Between a walking robot's legs, the left thigh shows a bare metal plate with a 110 mm hole, behind which a crank turns. It needs a cover that keeps fingers out and takes knocks from the other leg. Two a year.

Zero is the crank's axis at the thigh's middle plane; count in toward the other leg, back and up. The plate's face lies 34 mm in. It is round the axis with 88 mm radius and narrows to 23 mm radius at the knee, 12 mm back and 158 mm down. Upward it runs on to a straight top edge, 92 mm up and 124 mm wide; over that edge a disc reaches 65 mm in, so the cover must end below it. The rear edge is hollowed for the ankle drive, to 27 mm back at 115 mm down. M3 threads are at (back, up) = (−55, 76), (55, 76) and (−30, −103). Screw heads stand 5 mm off the plate. The knee shaft's screw, with a 3 mm hexagon socket, must stay within reach.

When the knee folds, the end of an ankle drive, up to 35.5 mm in, swings up past the plate's rear edge. The robot's middle is 170 mm in.

At two a year the shell is printed in nylon powder, with walls of 2 mm and no tooling. The 2 mm is measured level: at the rear, about 60 mm below the crank's axis, the outline draws in by 25 mm over 23 mm of height, and there the wall is only about 1.3 mm thick. The crown, which takes the knocks, keeps its 2 mm. The shell follows the plate: 176 mm wide round the crank and narrowing toward the knee. Toward the knee the front wall stands up to 11 mm outside the plate's edge, which leaves a slot that widens to 9 mm. That is less than the 12 mm of a test finger, and the plate's hole begins some 100 mm above the slot's widest part. The crown stands 57 mm in at most, well over the screw heads and far from the other leg.

Three screws hold it, sunk in wells with 3 mm floors, so nothing sticks out for the other leg to catch.

Behind the knee the folding ankle drive needs room. There the rim stops 36.5 mm in, which is 2.5 mm off the plate and 1 mm clear of the drive's end. The same relief runs on below the front of the knee.

An upright slot, 20 × 8 mm, lies over the knee shaft's screw, so a key reaches it with the cover on.

The model, in CadQuery:

```python
"""Left inner cover. Zero is the hip's centre, 267 mm above the crank's axis; +x points away from the other leg, +y back and +z up."""

import cadquery as cq

CLEAR = 3.4
COUNTERBORE = 6.5
THIGH = 425
KNEE_SET = 12  # the knee's axis lies behind those of thigh and shin, so that the folded ankle drive stays clear of the knee drive's seat
THIGH_TOP = -175
PLATE_OUT = 34
KNEE_AXIS = (KNEE_SET, -THIGH)
COVER_SCREWS = [(-55, -191), (55, -191), (-30, -370)]
COVER_WALL = 2
COVER_FOOT = 3
COVER_STEP = 23
INNER_COVER = [(-60, 60, 50, 9), (-71, 69, 55, 16), (-81, 79, 57, 19), (-86, 86, 57, 19), (-88, 88, 57, 19), (-85, 84, 57, 19), (-76, 70, 56, 19),
               (-65, 45, 55, 18), (-55, 36, 54, 17), (-44, 34, 52, 15), (-33, 35, 50, 13), (-23, 35, 48, 11), (-6, 22, 44, 7)]
KNEE_SIGHT = (6, 20, 8)  # an upright slot in the inner cover, over the knee shaft's screw: its height over the knee's axis, length and width
RIM_RELIEF = [((0, 56), (-300, -460)), ((-30, 0), (-435, -460))]  # the inner cover's rim stands back for the upper ankle drive, and ends blunt
FAN_SEAT = 104
DRIVE_HALF = 29.5
DRIVE_FACE = 6


def cover_body(rows, wall=0):
    """A thigh cover's skin on the +x side; with a wall, the room under it."""
    sections = []
    for k, (front, back, crown, corner) in enumerate(rows):
        x0, x1 = -30, crown - wall
        y0, y1 = front + wall, back - wall
        centre = ((x0 + x1) / 2, (y0 + y1) / 2, THIGH_TOP - 1 - k * COVER_STEP)
        outline = cq.Workplane("XY", origin=centre).rect(x1 - x0, y1 - y0).val()
        sections.append(outline.fillet2D(corner - wall, outline.Vertices()))
    body = cq.Workplane(obj=cq.Solid.makeLoft(sections))
    if wall:
        top = THIGH_TOP - 1 - wall
        bottom = THIGH_TOP - 1 - (len(rows) - 1) * COVER_STEP + wall
        body = body.intersect(cq.Workplane("XY").workplane(offset=bottom).rect(400, 400).extrude(top - bottom))
    return body


def across(x0):
    """A workplane in (y, z) at x0, looking to +x."""
    return cq.Workplane("YZ", origin=(x0, 0, 0))


# screw wells
wells = across(0).pushPoints(COVER_SCREWS).circle(5).extrude(120)
room = cover_body(INNER_COVER, COVER_WALL).cut(wells)

outside = across(PLATE_OUT).center(0, -300).rect(400, 600).extrude(100)
cover = cover_body(INNER_COVER).cut(room).intersect(outside)

# counterbored screw holes
cover = cover.cut(across(PLATE_OUT + COVER_FOOT).pushPoints(COVER_SCREWS).circle(COUNTERBORE / 2).extrude(120 - PLATE_OUT - COVER_FOOT))
cover = cover.cut(across(0).pushPoints(COVER_SCREWS).circle(CLEAR / 2).extrude(120))

for (y0, y1), (z0, z1) in RIM_RELIEF:
    relief = across(0).center((y0 + y1) / 2, (z0 + z1) / 2).rect(y1 - y0, z0 - z1).extrude(DRIVE_HALF + DRIVE_FACE + 1)
    cover = cover.cut(relief)

rise, length, width = KNEE_SIGHT
sight = across(PLATE_OUT).center(KNEE_AXIS[0], KNEE_AXIS[1] + rise).slot2D(length, width, 90).extrude(FAN_SEAT - PLATE_OUT)
cover = cover.cut(sight)

result = cover.mirror("YZ")
```
